- Carries one corner of a 108 kg hexacopter from its frame ring to a skid. Four legs share the load.
- Datum: the upper socket's vertical axis, at the height of the ring tube's axis.
- Upper socket: 28.3 mm bore, from 24 to 52 mm below the datum. A 5 mm cross bolt lies 38 mm below, turned 77° anticlockwise, seen from above, from the direction of the foot.
- Lower socket: the same bore, vertical, 250 mm to the side, from 578 to 606 mm below. Its 5 mm bolt lies 592 mm below, turned 47° the same way.
- A rack clamp with a 28.1 mm bore grips the leg from 115 to 141 mm below.
- A canister falls straight down inboard, its flank 30 mm from the upper axis.
- Landing at 0.6 m/s gives each leg 5 J, besides its share of the weight.
- Outdoor use; 200 a year.

Two vertical sockets 250 mm apart and a clamp between them suit one bent tube, 28 mm outside to fit all three. It drops straight through the clamp and then slants outward at 36°, away from the falling canister.

Both bends have a radius of 84 mm, three diameters. The upper one starts 153 mm down, 12 mm under the clamp, and the lower one ends 27 mm above its socket.

The foot's offset sets the wall. With 4 mm, the section modulus is 1,594 mm³, so 6061-T6 yields at 240 × 1,594 / 250 = 1.5 kN. The landing peaks at about 1.45 kN with the weight included. A 2 mm wall would yield at 0.95 kN and see 1.2 kN.

The tube is bent in the T4 temper and then aged to T6; annealed tube would stay soft, as ageing alone does not harden it. The 5.1 mm bolt holes are drilled afterwards in a jig, which sets their angles from the plane of the bends.

CAD program (CadQuery, mm):

```python
"""Right-hand leg."""

from math import cos, radians, sin, tan
import cadquery as cq

ARM_Z = 652.5
FRAME_D = 28
LEG_WALL = 4
TUBE_HOLE = {4: 4.1, 5: 5.1}
LEG_SPLAY, LEG_BEARING, LEG_OFFSET, LEG_BEND_R, LEG_BEND_Z = 36, 43, 250, 84, -180
TEE_FLOOR = 24
TEE_BOLT = 38
SLEEVE_D = 45
SKID_Z = SLEEVE_D / 2 - ARM_Z


def polar(r, angle):
    return r * cos(radians(angle)), r * sin(radians(angle))


LEG_TOP, LEG_FOOT = -TEE_FLOOR, SKID_Z + TEE_FLOOR
LEG_KNEE_Z = LEG_BEND_Z - LEG_OFFSET / tan(radians(LEG_SPLAY))
LEG_HOLES = [(-TEE_BOLT, 120 - LEG_BEARING), (SKID_Z + TEE_BOLT, 90 - LEG_BEARING)]  # height, angle from the plane of the bends
hand = 1

setback = LEG_BEND_R * tan(radians(LEG_SPLAY / 2))  # from a corner to where its bend starts
down, out = polar(setback, LEG_SPLAY)

path = (
    cq.Workplane("XZ")
    .moveTo(0, LEG_TOP)
    .lineTo(0, LEG_BEND_Z + setback)
    .tangentArcPoint((out, LEG_BEND_Z - down), relative=False)
    .lineTo(LEG_OFFSET - out, LEG_KNEE_Z + down)
    .tangentArcPoint((LEG_OFFSET, LEG_KNEE_Z - setback), relative=False)
    .lineTo(LEG_OFFSET, LEG_FOOT)
)
leg = (
    cq.Workplane("XY", origin=(0, 0, LEG_TOP))
    .circle(FRAME_D / 2)
    .circle(FRAME_D / 2 - LEG_WALL)
    .sweep(path)
)
for x, (z, angle) in zip((0, LEG_OFFSET), LEG_HOLES):
    way = cq.Vector(*polar(1, hand * angle), 0)
    across = cq.Plane(origin=(x, 0, z), xDir=(0, 0, 1), normal=way)
    leg = leg.cut(cq.Workplane(across).circle(TUBE_HOLE[5] / 2).extrude(FRAME_D, both=True))

result = leg
```
